Design the link between the lift joint and the knee of a small walking robot's leg.

The two axes are parallel and 40 mm apart. At each axis a servo horn seats on the same face of the link. The hub is 7 mm across with a 2 mm centre screw. The arm points toward the other axis and takes a 2 mm screw at 4.5, 6.5, 8.5 mm and so on from its own centre.

Either servo can stall at 0.18 N m. In walking, the foot pushes with 2.1 N in a plane 11.3 mm behind the face where the horns seat.

The leg lifts this part at every step, so keep it light. Indoor use, 6,000 a year.

Both horns seat on one face, so the link can be a flat plate: 3 mm acrylic, cut by laser.

It is 49 mm long and 9 mm wide at the ends, which covers the 7 mm hubs. Each horn is held by its centre screw and one arm screw in the second hole, 6.5 mm out, both through 2.2 mm clearance holes. The full width runs to 9.5 mm from each axis, past the arm screw.

Between these pads the plate narrows to 6 mm to save weight, with curved blends. A stalled servo puts 180 N mm into that waist. Its modulus is 3 × 6² / 6 = 18 mm³, so it sees 10 MPa, and only briefly.

The foot's offset from the middle of the plate is 12.8 mm, which adds 2.1 × 12.8 = 27 N mm sideways. Even taken wholly as flat bending, that is 3 MPa. The link is symmetrical end to end, so it can't be fitted the wrong way round.

CAD program (build123d, mm):

```python
"""Thigh."""

from build123d import *

SHEET = 3
INNER_CORNER = 0.5
SMALL_CLEAR = 2.2
HORN_HOLES = [4.5 + 2 * k for k in range(6)]
THIGH = 40
THIGH_W, THIGH_WAIST_W = 9, 6
THIGH_END, THIGH_PAD, THIGH_BLEND = 4.5, 9.5, 3
THIGH_ARM_HOLE = HORN_HOLES[1]

with BuildPart() as plate:
    with BuildSketch() as outline:
        with Locations((THIGH / 2, 0)):
            RectangleRounded(THIGH + 2 * THIGH_END, THIGH_W, INNER_CORNER)
        with BuildLine():
            waist = THIGH_PAD + THIGH_BLEND
            flank = Line((waist, THIGH_WAIST_W / 2), (THIGH - waist, THIGH_WAIST_W / 2))
            TangentArc(flank @ 0, (THIGH_PAD, THIGH_W / 2), tangent=(-1, 0))
            TangentArc(flank @ 1, (THIGH - THIGH_PAD, THIGH_W / 2), tangent=(1, 0))
            Line((THIGH_PAD, THIGH_W / 2), (THIGH - THIGH_PAD, THIGH_W / 2))
        scoop = make_face(mode=Mode.SUBTRACT)
        mirror(scoop, Plane.XZ, mode=Mode.SUBTRACT)
    extrude(amount=SHEET)
    with Locations((0, 0), (THIGH_ARM_HOLE, 0), (THIGH - THIGH_ARM_HOLE, 0), (THIGH, 0)):
        Hole(SMALL_CLEAR / 2)

result = plate.part
```
